- Connects a robot's forearm to its roll bearing. Datum: the bearing's front face and the roll axis.
- Bearing, 26 wide: inner ring with a 57 bore and twelve 6.6 holes on a 74 circle. Behind it a gear has twelve M6 threads in line. The outer ring stands still, flush, from 99 diameter outward.
- Forearm: its root face lies 37 mm ahead, with a recess 100 across and 4 deep. It has eight 9 mm holes on a 134 circle, 43 and 58 degrees above and below the horizontal on both sides, and an 8 mm pin, 62 below the axis.
- Hoses need a clear way of 50 through the middle.
- A 10 mm gauge pin points straight up, 12 ahead of the datum, and ends 102 from the axis.
- Loads: 155 N m of roll, and up to 1,100 N m of bending when the arm brakes hard.
- Dry, dusty booth; 400 a year.

Everything here is round and centred on one axis, so I turn it from 6061 bar. Two short spigots do the centring: 57 by 6 in the bearing, 100 by 3 in the forearm.

The twelve M6 screws clamp hub, ring and gear at once. Their heads sit 14 mm above the bearing, in counterbores of 11, so a screw of 50 passes 14 + 26 and has 10 left for the gear. Bending pulls the worst one with 4 × 1,100 / (12 × 0.074) = 5.0 kN, below its preload.

Outside 92 mm the face steps back by 2, as the bearing's outer ring must not rub.

The body is 154 across, which leaves 6 mm outside the M8 threads. These are 18 deep, over twice their diameter, because they are cut in aluminium.

The spigots carry the load's place, so the 8 mm pin only sets the angle. The gauge pin is pressed into a reamed hole, 15 deep, on the opposite side.

The model, in CadQuery:

```python
"""J4 hub. z = 0 is the bearing's front face; z looks ahead to the forearm, and y points down."""

import math
import cadquery as cq

UPPER_L = 1082
PASSAGE = 50  # hose passage through upper arm and wrist
LEAD = 0.6  # lead-in chamfer of seats
PLAY = 0.04  # off the diameter of a spigot


def polar(r, angle):
    return r * math.cos(math.radians(angle)), r * math.sin(math.radians(angle))


def drilled(place, points, d, depth, mouth_d=0, mouth_depth=0):
    """Blind holes with a drill point, and with a wider mouth if one is given."""
    r, mouth_r = d / 2, (mouth_d or d) / 2
    mouth = [(mouth_r, -mouth_depth), (r, -mouth_depth)] if mouth_d else []
    profile = [(0, 0.5), (mouth_r, 0.5), *mouth, (r, -depth), (0, -depth - r * math.tan(math.radians(20)))]
    drill = cq.Workplane("XZ").polyline(profile).close().revolve(360, (0, 0), (0, 1)).val()
    return place.pushPoints(points).eachpoint(lambda loc: drill.moved(loc), True)


BARREL_FRONT = -295
J4_BEARING = (57, 140, 26)
J4_INNER_PCD = 74
ROOT_X = 750
ROOT_D = 154
ROOT_PILOT = 100
ROOT_SCREWS = [polar(67, side + sign * a) for side in (0, 180) for sign in (1, -1) for a in (43, 58)]
ROOT_DOWELS = [(0, 62)]  # captive between two blind holes
HUB_T, HUB_SEAT = UPPER_L + BARREL_FRONT - ROOT_X, 14

BORE_R = PASSAGE / 2
SPIGOT_R = (J4_BEARING[0] - PLAY) / 2
FLANGE_R = ROOT_D / 2
PILOT_R = (ROOT_PILOT - PLAY) / 2
TOP = HUB_T + 3
J4_HUB = [
    (BORE_R, -6),
    (SPIGOT_R - LEAD, -6),
    (SPIGOT_R, -6 + LEAD),
    (SPIGOT_R, 0),
    (46, 0),
    (46, 2),
    (FLANGE_R - 1, 2),
    (FLANGE_R, 3),
    (FLANGE_R, HUB_T - 1),
    (FLANGE_R - 1, HUB_T),
    (PILOT_R, HUB_T),
    (PILOT_R, TOP - LEAD),
    (PILOT_R - LEAD, TOP),
    (BORE_R + 1, TOP),
    (BORE_R, TOP - 1),
]

hub = cq.Workplane("XZ").polyline(J4_HUB).close().revolve(360, (0, 0), (0, 1))

# screw seats and screw holes
hub = (
    hub.faces(">Z")
    .workplane(origin=(0, 0, TOP))
    .polarArray(J4_INNER_PCD / 2, 0, 360, 12)
    .cboreHole(6.6, 11, TOP - HUB_SEAT)
)

# arm threads, M8
root = cq.Workplane("XY", origin=(0, 0, HUB_T))
hub = hub.cut(drilled(root, ROOT_SCREWS, 8 - 1.25, 18 + 3 * 1.25, mouth_d=8, mouth_depth=18))

# dowel holes
hub = hub.cut(drilled(root, ROOT_DOWELS, 8, 11))

# zero pin seat and hole
side = cq.Workplane("XZ", origin=(0, -ROOT_D / 2, 0))
hub = hub.cut(drilled(side, [(0, 12)], 10, 1 + 15, mouth_d=12, mouth_depth=1))

result = hub
```
